- This part joins the left and right hip mountings of a walking brace behind the wearer, and carries a panel of valves of about 3 kg.
- Datum: the point midway between the hips on their axis; x backward, y sideways, z up.
- The two side plates have their inner faces at y = ±176, with M5 holes at x = 90, z = 26, 48, 70 and 92.
- A body shell's back ends at x = 110; the part must pass behind it.
- Three M5 posts for the panel stand on its rear at (y, z) = (−88, 60), (18, 26) and (18, 92).
- The hips can load it in opposite senses with 60 N·m each. Side bars and shell help to carry this.
- Two a year, indoors.

Three flat faces at right angles suit one strip, cut flat with all its holes and folded twice. Mild steel S235 folds well at 4 mm with a 5 mm inside radius; zinc plating protects it.

The band is 352 mm wide outside, to fit between the side plates, and its back lies against the shell from x = 110 to 114. The flanges run forward to x = 78, which leaves 12 mm ahead of the screws. It is 88 mm high, from z = 15 to 103, so the four screws a side and the posts all have metal round them.

Opposed hip loads twist the back. The weakest place is y = 18, where two 5.5 mm post holes leave 77 mm of the height. If the band carried the loads alone, the stress there would be 60,000 / (77 × 4² / 3) = 146 MPa, against a shear yield of about 135. Alone it would begin to yield, and a flat strip is soft in twist, so it relies on the side bars and the shell.

The model, in build123d:

```python
"""Pelvic band."""

import math
from build123d import *

CLEAR = {3: 3.4, 4: 4.5, 5: 5.5, 6: 6.6}
CORSET_U = 176
CORSET_BACK = 110
BAND_T, BAND_R, BAND_Z, BAND_START = 4, 5, (15, 103), 78
BAND_SCREWS = [(90, z) for z in (26, 48, 70, 92)]
POSTS = [(-88, 60), (18, 26), (18, 92)]


def rounded_path(corners, closed):
    """Lines and arcs through corners (x, y, radius)."""
    points, runs = [Vector(c[0], c[1]) for c in corners], []
    for k, (point, corner) in enumerate(zip(points, corners)):
        if len(corner) < 3 or not corner[2] or not closed and k in (0, len(points) - 1):
            runs.append((point, None, point))
            continue
        back, on = (points[k - 1] - point).normalized(), (points[(k + 1) % len(points)] - point).normalized()
        half = math.acos(back.dot(on)) / 2
        leg, gap = corner[2] / math.tan(half), corner[2] / math.sin(half) - corner[2]
        runs.append((point + back * leg, point + (back + on).normalized() * gap, point + on * leg))
    edges = []
    for k, (start, middle, end) in enumerate(runs):
        if middle is not None:
            edges.append(Edge.make_three_point_arc(start, middle, end))
        if (closed or k < len(runs) - 1) and (runs[(k + 1) % len(runs)][0] - end).length > 1e-6:
            edges.append(Edge.make_line(end, runs[(k + 1) % len(runs)][0]))
    return edges


def outline(corners):
    turn = sum(a[0] * b[1] - b[0] * a[1] for a, b in zip(corners, corners[1:] + corners[:1]))
    return Face(Wire(rounded_path(corners if turn > 0 else corners[::-1], True)))


def beside(path, gap):
    """The path of a bent strip, moved to its left."""
    ways = [(Vector(b[0], b[1]) - Vector(a[0], a[1])).normalized() for a, b in zip(path, path[1:])]
    moved = []
    for corner, a, b in zip(path, ways[:1] + ways, ways + ways[-1:]):
        shift = Vector(-a.Y - b.Y, a.X + b.X) * (gap / (1 + a.dot(b)))
        moved.append((corner[0] + shift.X, corner[1] + shift.Y, corner[2] - math.copysign(1, a.cross(b).Z) * gap if len(corner) > 2 and corner[2] else 0))
    return moved


def strip(path, thickness):
    """Section of a bent strip whose metal lies left of the path."""
    return outline(list(path) + beside(path, thickness)[::-1])


def both_halves(half):
    return list(half) + [(c[0], -c[1], *c[2:]) for c in half[::-1]]


def bore(at, along, d, depth):
    add(Solid.make_cylinder(d / 2, depth, Plane(at, z_dir=along)), mode=Mode.SUBTRACT)


BAND_PATH = both_halves([(BAND_START, -CORSET_U), (CORSET_BACK + BAND_T, -CORSET_U, BAND_R + BAND_T)])


def across(points, d, reach=300):
    """Holes along Y through both sides."""
    for x, z in points:
        bore((x, -reach, z), (0, 1, 0), d, 2 * reach)


with BuildPart() as part:
    extrude(strip(BAND_PATH, BAND_T).moved(Pos(Z=BAND_Z[0])), BAND_Z[1] - BAND_Z[0])
    across(BAND_SCREWS, CLEAR[5])
    for y, z in POSTS:
        bore((CORSET_BACK, y, z), (1, 0, 0), CLEAR[5], BAND_T)

result = part.part
```
